An electrical cabinet on a truck's roof has a body of 1.5 mm steel sheet, bent into a U that is open at the front and at both ends. Seen from the end, the body is 198 mm deep and 383 mm high outside, and its two rear corners are rounded to 3.5 mm outside. Design the piece that closes each end for good. The front cover has a flange that lies flat on the outside of this piece. Two M4 x 8 screws hold it there through the 1.5 mm flange, 13 mm behind the front edge, one 110 mm from the top and one 110 mm from the bottom. The cover comes off for service, so those fixings must last. The truck works indoors and vibrates. 240 a year.

The cover's screws decide the thickness. In 1.5 mm sheet an M4 thread would have about two turns and would soon strip. A 4.76 mm plate gives nearly seven, so the threads are cut straight into the end and no loose nuts are needed. The 8 mm screw passes the flange, fills the thread and stands about 1.7 mm out inside.

The piece is laser-cut S235, which welds readily to the sheet body. Its outline is the body's own, 198 x 383, so it covers the sheet's edge all round and leaves an inside corner for the weld. The rear corners follow the 3.5 mm bend; the front ones stay square, where the body is open. It is flat and has no bends, so one piece serves both ends. The plate also holds the thin U square when the cover is off.

CAD program (build123d, mm):

```python
"""Cabinet end, lying flat but placed by the truck's coordinates.

x runs to the rear from the cabinet's front edge at 152, y up from its bottom edge at 2380, and z through the plate.
"""

import math
from build123d import *

T1 = 1.52
T5 = 4.76
BOX_Y = (152, 350)
BOX_Z = (2380, 2763)


def outline(points):
    """A flat face through corners (u, v) or (u, v, radius)."""
    edges, ends = [], []
    for before, here, after in zip(points[-1:] + points[:-1], points, points[1:] + points[:1]):
        corner = Vector(*here[:2])
        a, b = (Vector(*before[:2]) - corner).normalized(), (Vector(*after[:2]) - corner).normalized()
        radius, half = (here[2] if len(here) > 2 else 0), math.radians(a.get_angle(b)) / 2
        ends.append((corner + a * (radius / math.tan(half)), corner + b * (radius / math.tan(half))))
        if radius:
            edges.append(Edge.make_three_point_arc(ends[-1][0], corner + (a + b).normalized() * (radius / math.sin(half) - radius), ends[-1][1]))
    edges += [Edge.make_line(p[1], q[0]) for p, q in zip(ends, ends[1:] + ends[:1]) if (p[1] - q[0]).length > 1e-6]
    face = Face(Wire.combine(edges)[0])
    return face if face.normal_at().Z > 0 else -face


def grid(us, vs):
    return [(u, v) for u in us for v in vs]


LID_SCREWS = grid((BOX_Y[0] + 13,), (BOX_Z[0] + 110, BOX_Z[1] - 110))
points = [(BOX_Y[0], BOX_Z[0]), (BOX_Y[1], BOX_Z[0], 2 + T1), (BOX_Y[1], BOX_Z[1], 2 + T1), (BOX_Y[0], BOX_Z[1])]
t = T5
holes = [(4, LID_SCREWS)]
windows = ()

with BuildPart() as piece:
    with BuildSketch():
        add(outline(points))
        for opening in windows:
            add(outline(opening), mode=Mode.SUBTRACT)
        for diameter, places in holes:
            with Locations(*places):
                Circle(diameter / 2, mode=Mode.SUBTRACT)
    extrude(amount=t)

result = piece.part
```
